This piece closes one side of a small humanoid's torso and holds the servo that swings the arm. The same piece must fit left and right; 2,000 are needed a year.

Positions in mm: x outward from the robot's centre plane, y fore and aft, z up from the hip axes.

- Servo: output face at x 58.5, axis at y 0, z 73; 12 mm boss, 1 high. M2 threads at (y ±7, z 52) and (y 0, z 45). A 20 mm horn turns 2 mm off that face, with a 9 mm hub reaching 0.7 mm nearer.
- Front and back torso walls: inner faces at y ±20.25, top edges at z 92, M3 screws at x 52, z 46 and 84.
- Head support: underside at z 99, M2 screws at x 53, y ±12.
- Once the torso is closed, no tool reaches inside it.
- Stall torque of the servo: 1.7 N m.
- Used indoors, with daily falls.

Four neighbours meet here at right angles, so a folded tray suits the job: one face for the servo and a flange for each of the others. It is 1 mm 5052-H32, laser-cut and bent.

The main panel lies on the servo's output face, and its 1 mm thickness stays under the horn. A 14 mm hole clears the boss. The three screws lie 7.4, 7.4 and 4.7 mm from their centroid, so at stall the most loaded takes 1,700 × 7.4 ÷ (2 × 7.4² + 4.7²) = 96 N.

The side flanges are 40.5 mm apart over their outer faces, to fill the space between the walls. They are 14 mm deep and stop at z 91, short of the top bend. The top flange is 12 mm deep and seats the head support at z 99.

Since nobody can hold a nut inside, all six screw points in the flanges are 4.2 mm holes for clinch nuts, whose seats are masked from the powder coat. The piece is symmetrical fore and aft, so it fits both sides.

CAD program (FreeCAD, mm):

```python
"""Shoulder plate. The torso's side, outer face on z = 0: it carries a shoulder servo, both torso plates and one end of the head bridge.
Here y is the brief's z, the height above the hip axes; x runs fore and aft, and z runs inward from the brief's x 59.5."""

import FreeCAD as App
import Part
from FreeCAD import Vector

T = 1  # thickness of every frame piece
BEND_R = 1  # inside radius of every bend
CORNER = T + BEND_R  # from a square bend's outer face to where the flat begins
M2_CLEAR = 2.4
SERVO_H = 40.5
FACE = SERVO_H / 2
MOUNT_AT = 21
BOLT_R = 7
MOUNT_HOLES = [(MOUNT_AT, BOLT_R), (MOUNT_AT, -BOLT_R), (MOUNT_AT + BOLT_R, 0)]
BOSS_HOLE = 14
SHOULDER_Z = 73
SHOULDER_X = 58.5
TORSO_TOP = 93
WAIST_Z = 38
FRAME_SCREW_X, FRAME_SCREWS_Z = 52, (46, 84)
SIDE_FLANGE = 14
CLINCH_HOLE = 4.2
BRIDGE_RISE = 7
BRIDGE_SEAT = TORSO_TOP + BRIDGE_RISE - T
BRIDGE_BOLT, SIDE_TOP_FLANGE = (53, 12), 12
X, Y, Z = Vector(1, 0, 0), Vector(0, 1, 0), Vector(0, 0, 1)


def bend(start, end):
    """A square bend up from an edge that runs along x; y points out of the sheet."""
    section = Part.Face(Part.makePolygon([
        Vector(start, 0, 0), Vector(end, 0, 0), Vector(end, 0, T), Vector(start, 0, T), Vector(start, 0, 0)]))
    return section.revolve(Vector(0, 0, CORNER), X, 90)


def flange(start, end, height, holes):
    """The flange above that bend, up to the height, with its top corners rounded and its clinch holes at (x, z)."""
    shape = Part.makeBox(end - start, T, height - CORNER, Vector(start, CORNER - T, CORNER))
    corners = [e for e in shape.Edges
               if abs(e.CenterOfMass.z - height) < 1e-6 and abs(e.CenterOfMass.y - (CORNER - T / 2)) < 1e-6]
    shape = shape.makeFillet(2, corners)
    for x, z in holes:
        shape = shape.cut(Part.makeCylinder(CLINCH_HOLE / 2, T, Vector(x, CORNER - T, z), Y))
    return shape


half, top, outside = FACE - CORNER, BRIDGE_SEAT - CORNER, SHOULDER_X + T

plate = Part.makeBox(2 * half, top - WAIST_Z, T, Vector(-half, WAIST_Z, 0))
plate = plate.cut(Part.makeCylinder(BOSS_HOLE / 2, T, Vector(0, SHOULDER_Z, 0)))
for a, b in MOUNT_HOLES:
    plate = plate.cut(Part.makeCylinder(M2_CLEAR / 2, T, Vector(b, SHOULDER_Z - a, 0)))

parts = []
for side in (1, -1):
    start, end = sorted((-side * WAIST_Z, -side * (TORSO_TOP - CORNER)))
    screws = [(-side * z, outside - FRAME_SCREW_X) for z in FRAME_SCREWS_Z]
    edge = App.Placement(X * (side * half), App.Rotation(Z, -90 * side)).toMatrix()
    parts.append(bend(start, end).transformed(edge))
    parts.append(flange(start, end, SIDE_FLANGE, screws).transformed(edge))

bolts = [(side * BRIDGE_BOLT[1], outside - BRIDGE_BOLT[0]) for side in (1, -1)]
parts.append(bend(-half, half).translated(Y * top))
parts.append(flange(-half, half, SIDE_TOP_FLANGE, bolts).translated(Y * top))

result = plate.multiFuse(parts).removeSplitter()
Part.show(result)
```
